Needed 1,000 times a year, this part closes a motor's rear and carries its sliding bearing and resolver, at 120 °C under water jets. Measured back from the joint with the main housing (61 H7 bore, 6 mm deep, through which the winding's resin, 56 mm across, reaches 3 mm past the joint; on a 70 mm circle, seen from the front, four M3 threads from 62.5° and a 3 mm dowel 3 mm proud at 297.5°), a 12 x 32 x 10 bearing carrying 54 N starts at 3 mm with a 100 N wave washer, 1.7 mm high when loaded, behind it, and a resolver 36.83 mm across and 16 long starts at 17 mm, held by a ring with three M2.5 screws on a 43 mm circle. A receptacle 26 mm square, with screws on a 20 mm square and a 23.8 x 1.5 mm gasket, sits on top at 27.5 mm above the resolver's leads; a removable rear cover must give access, all within 60 mm of length and 80 mm square.

Bearing and resolver must share one axis, so a sawn length of 6063-T6 extrusion has its spigot and bearing seat turned in one chucking, and is then held by that spigot while the resolver seat is turned from behind. Nothing is shrunk in here, so the softer alloy serves.

The body is 49 mm long, and its spigot adds 5.5 mm. A 2.3 mm wall divides the washer's seat from the resolver's. The bearing seat is 32 H6, so the ring slides; a groove in it takes an O-ring that resists creep.

The resolver seat is 36.83 H6 for 1.7 mm, then opens into a 37.4 mm well. The well ends 0.2 mm short of the resolver's rear face, so the clamp bears on the resolver first. A 16 mm hole from the top opens through this ledge, and the resolver goes in with its leads attached.

The M3 heads sink 26 mm from behind. Their counterbores leave only 0.9 mm beside the 62 mm cover recess, thinning to 0.5 mm at the edge.

The model, in build123d:

```python
"""Rear housing. Carries the rear bearing and the resolver; z = 0 is the face against the main housing.

z points to the front, so depths behind the joint are negative; y is up.
Stations (X_...) are measured from the motor's mounting face, 138 mm in front of the joint.
"""

import math
from build123d import *

FRAME = 72
HALF = FRAME / 2
FLANGE_T = 11
HOUSING_L, REAR_L = 127, 49
LOBE_W, HOLLOW_R, EDGE_R = 43, 6, 0.5  # flat of each side, root of the corner hollows (clear of an M5 cap head), edges of the profile
GROOVES, GROOVE_W = (-16.4, -10.3, 10.3, 16.4), 1
GROOVE_DEEP = 0.5
CHAMFER = 0.5
X_HOUSING = -FLANGE_T
X_REAR = X_HOUSING - HOUSING_L
X_END = X_REAR - REAR_L
M3_CLEAR = 3.4
M25 = 2.5
M25_CORE = 2.05
TIE_CIRCLE, TIE_ANGLE, TIE_BORE = 70, 62.5, 6.2  # one body screw in each lobe, from behind
REAR_SINK = 26
DOWEL_ANGLE = 297.5
DOWEL_CLEAR = 3.2
DOWEL_ROOM = 4
PLAY = 0.04  # comes off each spigot
REAR_REGISTER = 61
SPIGOT_L = 5.5
GLAND_DEEP = 1.2
GLAND_W = 2.15
GLAND_FROM = 1.5
REAR_SPIGOT_BORE, REAR_FLOOR = 56.4, 4
LEAD_IN = (0.4, 1)  # across and along, at the mouth of each bore
REAR_BEARING = (12, 32, 10)
X_REAR_BEARING = -141
CLAMP_GAP = 0.2  # under the resolver clamp, so that it bears on the resolver
WAVE_HIGH = 1.7
X_WAVE = X_REAR_BEARING - REAR_BEARING[2] - WAVE_HIGH
WALL_HOLE = 24
CREEP_GLAND_DEEP = 1.3  # a light squeeze, which the wave washer overcomes
RESOLVER_D = 36.83
RESOLVER_L = 16
X_RESOLVER = -155
RESOLVER_SEAT_D = RESOLVER_D
RESOLVER_SEAT_DEEP = 2
RESOLVER_WELL_D = 37.4
CLAMP_CIRCLE = 43
CLAMP_ANGLE = 30
CLAMP_SCREWS = 3
CLAMP_TAPPED, CLAMP_DRILLED = 7, 8.5
CAVITY_D, RECESS_D, RECESS_DEEP = 50, 62, 5
COVER_CIRCLE = 56
COVER_TAPPED, COVER_DRILLED = 6.5, 8
X_COVER = X_END + RECESS_DEEP
X_FEEDBACK = -165.5
BASE_PITCH = 20
SEAT_D, SEAT_DEEP = 24, 1.2  # the gasket's pocket; the base seats on metal round it
BASE_TAPPED, BASE_DRILLED = 5.7, 6.4
FEEDBACK_HOLE = 16
FEEDBACK_DEEP = 20
DOWN = (Align.CENTER, Align.CENTER, Align.MAX)


def polar(r, angle):
    return r * math.cos(math.radians(angle)), r * math.sin(math.radians(angle))


def circle_of(d, count, first):
    return [polar(d / 2, first + k * 360 / count) for k in range(count)]


TIE_HOLES = circle_of(TIE_CIRCLE, 4, TIE_ANGLE)
COVER_HOLES = circle_of(COVER_CIRCLE, 4, 45)
CLAMP_HOLES = circle_of(CLAMP_CIRCLE, CLAMP_SCREWS, CLAMP_ANGLE)
DOWEL_AT = polar(TIE_CIRCLE / 2, DOWEL_ANGLE)
BASE_HOLES = [(u * BASE_PITCH / 2, v * BASE_PITCH / 2) for u, v in ((1, 1), (-1, 1), (-1, -1), (1, -1))]


def half_section(points):
    """The face between the axis and an outline of (diameter, z), to revolve about z."""
    with BuildSketch(Plane.XZ) as section:
        with BuildLine():
            Polyline(*[(d / 2, z) for d, z in points], close=True)
        make_face()
    return section.sketch


def rounded_outline(corners):
    """A face from corners (x, y) or (x, y, radius)."""
    with BuildSketch() as flat:
        with BuildLine():
            Polyline(*[c[:2] for c in corners], close=True)
        make_face()
        for radius in sorted({c[2] for c in corners if len(c) > 2}):
            spots = [c[:2] for c in corners if c[2:] == (radius,)]
            fillet([v for v in flat.vertices() if any(math.dist((v.X, v.Y), s) < 1e-4 for s in spots)], radius)
    return flat.sketch


def body_corners(grooved):
    """The extruded outline: four lobes with a hollow between each two."""
    lobe = LOBE_W / 2
    side = [(HALF, -lobe, EDGE_R)]
    for g in GROOVES if grooved else ():
        side += [(HALF, g - GROOVE_W / 2), (HALF - GROOVE_DEEP, g - GROOVE_W / 4), (HALF - GROOVE_DEEP, g + GROOVE_W / 4), (HALF, g + GROOVE_W / 2)]
    side += [(HALF, lobe, EDGE_R), (lobe, lobe, HOLLOW_R)]
    return [(x * c - y * s, x * s + y * c, *r) for c, s in ((1, 0), (0, 1), (-1, 0), (0, -1)) for x, y, *r in side]


def spigot(register, root, way):
    """Outline of a spigot with its O-ring gland, from its root to its tip."""
    d, floor = register - PLAY, register - 2 * GLAND_DEEP
    steps = [(d, 0), (d, GLAND_FROM), (floor, GLAND_FROM), (floor, GLAND_FROM + GLAND_W), (d, GLAND_FROM + GLAND_W), (d, SPIGOT_L - CHAMFER), (d - 2 * CHAMFER, SPIGOT_L)]
    return [(dia, root + way * z) for dia, z in steps]


def mouth(d, z, way):
    """Outline of a bore's lead-in, from the face inward."""
    return [(d + 2 * LEAD_IN[0], z), (d, z + way * LEAD_IN[1])]


def seat_plane(z):
    """Where a receptacle stands on top of a housing; its x runs along the shaft."""
    return Plane(origin=(0, HALF, z), x_dir=(0, 0, 1), z_dir=(0, 1, 0))


def drilled(core, depth):
    """Half section of a blind hole below z = 0, with the point of a 140 degree drill."""
    return half_section([(0, 0), (core, 0), (core, -depth), (0, -depth - core / 2 * math.tan(math.radians(20)))])


def blind_hole(size, core, sized, depth):
    """Drilled at the core's diameter, and tapped or reamed to size near its mouth."""
    with BuildPart() as hole:
        revolve(drilled(core, depth), axis=Axis.Z)
        Cylinder(size / 2, sized, align=DOWN)
    return hole.part


Z_WAVE, Z_RESOLVER, Z_COVER = X_WAVE - X_REAR, X_RESOLVER - X_REAR, X_COVER - X_REAR
Z_WELL, Z_LEDGE = Z_RESOLVER - RESOLVER_SEAT_DEEP, Z_RESOLVER - RESOLVER_L + CLAMP_GAP
REAR_FRONT_BORE = [
    *mouth(REAR_SPIGOT_BORE, SPIGOT_L, -1), (REAR_SPIGOT_BORE, -REAR_FLOOR), *mouth(REAR_BEARING[1], -REAR_FLOOR, -1), (REAR_BEARING[1], Z_WAVE), (WALL_HOLE, Z_WAVE)]
Z_CREEP = X_REAR_BEARING - X_REAR - REAR_BEARING[2] / 2  # an O-ring here keeps the sliding outer ring from creeping round in its seat
CREEP_GLAND_D = REAR_BEARING[1] + 2 * CREEP_GLAND_DEEP
REAR_BACK_BORE = [
    *mouth(RECESS_D, -REAR_L, 1), (RECESS_D, Z_COVER), *mouth(CAVITY_D, Z_COVER, 1), (CAVITY_D, Z_LEDGE), *mouth(RESOLVER_WELL_D, Z_LEDGE, 1),
    (RESOLVER_WELL_D, Z_WELL), (RESOLVER_SEAT_D, Z_WELL + 0.3), (RESOLVER_SEAT_D, Z_RESOLVER), (WALL_HOLE, Z_RESOLVER)]

cover_hole = blind_hole(M25, M25_CORE, COVER_TAPPED, COVER_DRILLED)
clamp_hole = blind_hole(M25, M25_CORE, CLAMP_TAPPED, CLAMP_DRILLED)
base_hole = blind_hole(M25, M25_CORE, BASE_TAPPED, BASE_DRILLED)
seat = seat_plane(X_FEEDBACK - X_REAR)
with BuildPart() as rear:
    extrude(rounded_outline(body_corners(False)), amount=REAR_L, dir=(0, 0, -1))
    revolve(half_section([(0, 0), *spigot(REAR_REGISTER, 0, 1), (0, SPIGOT_L)]), axis=Axis.Z)
    revolve(half_section([(0, SPIGOT_L), *REAR_FRONT_BORE, *REAR_BACK_BORE[::-1], (0, -REAR_L)]), axis=Axis.Z, mode=Mode.SUBTRACT)
    with Locations((0, 0, Z_CREEP)):
        Cylinder(CREEP_GLAND_D / 2, GLAND_W, mode=Mode.SUBTRACT)
    with Locations(*[Location((x, y, -REAR_L), (180, 0, 0)) for x, y in TIE_HOLES]):
        CounterBoreHole(M3_CLEAR / 2, TIE_BORE / 2, REAR_SINK, REAR_L)
    with Locations(DOWEL_AT):
        Cylinder(DOWEL_CLEAR / 2, DOWEL_ROOM, align=DOWN, mode=Mode.SUBTRACT)
    with Locations(*[Location((x, y, Z_LEDGE), (180, 0, 0)) for x, y in CLAMP_HOLES]):
        add(clamp_hole, mode=Mode.SUBTRACT)
    with Locations(*[Location((x, y, Z_COVER), (180, 0, 0)) for x, y in COVER_HOLES]):
        add(cover_hole, mode=Mode.SUBTRACT)
    with BuildSketch(seat):
        Circle(SEAT_D / 2)
    extrude(amount=-SEAT_DEEP, mode=Mode.SUBTRACT)
    with BuildSketch(seat):
        Circle(FEEDBACK_HOLE / 2)  # opens through the ledge, so that the resolver goes in with its leads
    extrude(amount=-FEEDBACK_DEEP, mode=Mode.SUBTRACT)
    with Locations(*[seat.location * Pos(u, v) for u, v in BASE_HOLES]):
        add(base_hole, mode=Mode.SUBTRACT)

result = rear.part
```
